Your part is a wheel that is pressed on a ready pinion; together they form the third gear of a micro servo. It must pass 0.26 N m to the pinion without slipping.

The pinion's lower end is a toothed stub, 1.45 mm long and 3.1 mm across: ten teeth, module 0.3, 25 degrees, shift +0.35, topped to that size. Above it the teeth stand out to 3.78 mm.

From the wheel's underside as zero, the driving pinion reaches from -0.2 to 1.55 mm. It has 9 teeth, module 0.3, 20 degrees and shift +0.55, 5.55 mm away, and the ratio is 28:9. The output wheel passes overhead at 1.65 mm. The walls are 9.32 mm apart. It runs in grease; 30,000 are needed a year.

Ratio and centre distance give 28 teeth with a shift of -0.55, 8.67 mm across. The wheel is 1.45 mm thick, as long as the stub, and stays 0.2 mm below the output wheel.

A round press fit would have to hold 0.26 N m by friction alone. I give the hole the stub's own ten-tooth outline instead, 0.012 mm tighter across the tips. The teeth then carry the torque: about 19 N each at 1.4 mm radius, some 40 MPa on their sides. The interference only keeps the wheel in place, against the pinion's wider teeth.

The wheel is turned from 420 stainless bar, broached for the stub, then hobbed. It is a plain disc, so the hob runs clear through. After hardening both faces are ground.

CAD program (FreeCAD, mm):

```python
"""Third gear. The wheel alone, so that the hob runs clear through its pinion."""

import FreeCAD as App
import Part
from FreeCAD import Vector
from math import acos, atan2, cos, degrees, hypot, pi, radians, sin, tan


class Gear:
    def __init__(self, module, teeth, shift, outside, backlash, pressure_angle=20, dedendum=1.25):
        self.module = module
        self.teeth = teeth
        self.shift = shift
        self.outside = outside
        self.backlash = backlash  # off this gear's teeth
        self.pressure_angle = pressure_angle
        self.dedendum = dedendum  # in modules


THIRD_WHEEL = Gear(0.3, 28, -0.55, 8.67, 0.015)
THIRD_PINION = Gear(0.3, 10, 0.35, 3.78, 0.005, 25)
THIRD_FACE = 1.45
THIRD_STUB_D, THIRD_STUB_GRIP = 3.1, 0.012  # the third pinion's teeth, topped to this size, key it in its wheel


def polar(r, angle):
    return Vector(r * cos(radians(angle)), r * sin(radians(angle)), 0)


def root_radius(gear):
    return gear.module * (gear.teeth / 2 + gear.shift - gear.dedendum)


def base_radius(gear):
    return gear.module * gear.teeth / 2 * cos(radians(gear.pressure_angle))


def tooth_thickness(gear):
    return gear.module * (pi / 2 + 2 * gear.shift * tan(radians(gear.pressure_angle))) - gear.backlash


def half_tooth(gear, r):
    """Half the angle that a tooth spans at radius r."""
    alpha, here = radians(gear.pressure_angle), acos(min(base_radius(gear) / r, 1))
    return degrees(tooth_thickness(gear) / (gear.module * gear.teeth) + tan(alpha) - alpha - tan(here) + here)


def root_curve(gear, steps=6):
    """(radius, angle from the tooth's middle) along the root that a full-radius hob leaves, from the foot of the flank to the middle of the gap."""
    alpha, r = radians(gear.pressure_angle), gear.module * gear.teeth / 2
    depth = r - root_radius(gear)
    nose = ((pi * gear.module - tooth_thickness(gear)) / 2 - depth * tan(alpha)) * cos(alpha) / (1 - sin(alpha))
    points = []
    for normal in (alpha + (pi / 2 - alpha) * (k / steps) ** 1.5 for k in range(steps + 1)):
        reach, rolled = (depth - nose) / sin(normal) + nose, (depth - nose) / tan(normal) / r
        across, out = reach * cos(normal), r - reach * sin(normal)
        points.append((hypot(across, out), 180 / gear.teeth - degrees(atan2(across, out) - rolled)))
    return points


def spline(points):
    curve = Part.BSplineCurve()
    curve.interpolate(points)
    return curve.toShape()


def toothed_outline(gear):
    """Involute teeth with fully rounded roots, the first centred on +X."""
    tip, pitch, root = gear.outside / 2, 360 / gear.teeth, root_curve(gear)
    foot = root[0][0]
    flank = [(r, half_tooth(gear, r)) for r in (foot + (tip - foot) * (k / 6) ** 1.5 for k in range(7))]
    land = flank[-1][1]
    tooth = [
        spline([polar(r, -half) for r, half in flank]),
        Part.Arc(polar(tip, -land), Vector(tip, 0, 0), polar(tip, land)).toShape(),
        spline([polar(r, half) for r, half in flank]),
        spline([polar(r, angle) for r, angle in root] + [polar(r, pitch - angle) for r, angle in root[-2::-1]]),
    ]
    edges = [edge.rotated(Vector(0, 0, 0), Vector(0, 0, 1), k * pitch) for k in range(gear.teeth) for edge in tooth]
    return Part.Face(Part.Wire(edges))


def stub(diameter, height):
    """The third pinion's teeth, topped to this diameter."""
    teeth = toothed_outline(THIRD_PINION).extrude(Vector(0, 0, height))
    blank = Part.makeCylinder(diameter / 2, height)
    blank.rotate(Vector(0, 0, 0), Vector(0, 0, 1), 180 / THIRD_PINION.teeth)  # the seam lies in a gap
    return teeth.common(blank)


wheel = toothed_outline(THIRD_WHEEL).extrude(Vector(0, 0, THIRD_FACE))
wheel = wheel.cut(stub(THIRD_STUB_D - THIRD_STUB_GRIP, THIRD_FACE))

result = wheel
Part.show(result)
```
